Each rollator handle slides in a post and is locked by a lever screw near the post's mouth. The post is 25 mm tube with a 1.2 mm wall, too thin for a thread. We need a piece welded on the outside that carries it.

From the post's top, the screw's axis lies 16 mm down, square to the post, on the outer side. The screw has an M8 thread from 11 to 28 mm off the post's centre, then a thicker shank. Its dog point enters the handle tube. The post's outer wall has a 9 mm hole for it. A stiffener on the post's front ends 53 mm below the top. With 400 N on the grip, the handle pushes sideways at the post's mouth with about 800 N. Used outdoors, painted. Ten a year.

There are two jobs here: thread depth for an M8 screw, and a post mouth that does not spread under 800 N. A ring all round does both, where a nut welded to one side would leave the mouth thin.

I turn it from S235 bar, 42 mm outside and 32 mm long. The 25.2 mm bore slips over the post with 0.1 mm all round. The wall of 8.4 mm gives the thread about one diameter, and the screw's shank stays 7 mm clear of the ring when the thread is fully in.

Flush with the post's top, the ring has its thread at mid-length and ends 21 mm above the stiffener. The M8 hole is drilled and tapped after welding, in line with the hole in the post. Both rims have a 1 mm chamfer.

The model, in OpenSCAD:

```openscad
/*
Collar.

z counts up from the ring's lower end, 32 mm below the post's top; the screw comes in from +X, the post's outer side.
CLAMP_AT and POST_LENGTH count from the post's foot.
*/

$fn = 96;

TUBE = 25;
POST_LENGTH = 485;
CLAMP_AT = 469;
COLLAR = 42;
COLLAR_LENGTH = 32;
eps = 0.1;

module bush(outside, inside, length, edge = 0.3) {
    rotate_extrude()
        polygon([
            [inside / 2, 0],
            [outside / 2 - edge, 0],
            [outside / 2, edge],
            [outside / 2, length - edge],
            [outside / 2 - edge, length],
            [inside / 2, length]
        ]);
}

module collar_hole(diameter, depth) {
    translate([COLLAR / 2 + eps, 0, CLAMP_AT - POST_LENGTH + COLLAR_LENGTH])
        rotate([0, -90, 0])
            cylinder(d = diameter, h = depth + eps);
}

difference() {
    bush(COLLAR, TUBE + 0.2, COLLAR_LENGTH, 1);
    collar_hole(8, (COLLAR - TUBE) / 2 + 1);
}
```
